This is the right half of a workbench top, beside a bench press. Take the bench's centre, on top of its steel rails, as zero. The front and back rails run at y = ±175 mm and a side rail at x = 355 mm; all are 30 mm wide with 2 mm walls, open to screws from below. Their top walls have 5.2 mm holes for 4.8 x 25 mm tapping screws, at x = 160 and 300 mm in the front and back rails and at y = ±50 mm in the side rail. The press's foot ends at x = 110 mm, with its underside 35 mm above the rails; the worktop must be level with that underside. A palm valve under the right end reaches out to x = 410 mm and must be sheltered from above. Someone may lean on any edge with 300 N. The room is dry, with some oil. We need 50 a year.

The top has to be level with the underside of the press's foot, so the board is 35 mm thick. Plywood is available near that thickness, stays flat and holds screws; sawing it to a rectangle needs no tooling.

It runs from x = 124 to 478 mm, leaving 14 mm beside the press and covering the valve by 68 mm. It is 386 mm deep. At the overhanging end, 300 N acts 108 mm beyond the side rail: 32 N·m on a section modulus of 386 x 35²/6 = 78,800 mm³ is 0.4 MPa.

Six pilot holes, 3.4 mm across, enter from below: four over the long rails and two over the side rail. They are 26 mm deep, so 9 mm of wood stays closed above them. Paint keeps oil out.

The model, in FreeCAD:

```python
"""Right board."""

import FreeCAD as App
import Part
from FreeCAD import Vector

BOARD_T = 35
BOARD_IN = 124
BOARD_OUT = 478
BOARD_D = 386
LEG_X = 355
LEG_Y = 175
BOARD_SCREW_X = (160, 300)
BOARD_SCREW_Y = 50

board = Part.makeBox(BOARD_OUT - BOARD_IN, BOARD_D, BOARD_T, Vector(BOARD_IN, -BOARD_D / 2, 0))
holes = [
    Part.makeCylinder(3.4 / 2, 26, Vector(x, y, 0))
    for x, y in [*((x, y) for x in BOARD_SCREW_X for y in (-LEG_Y, LEG_Y)), (LEG_X, -BOARD_SCREW_Y), (LEG_X, BOARD_SCREW_Y)]
]

result = board.cut(holes)
Part.show(result)
```
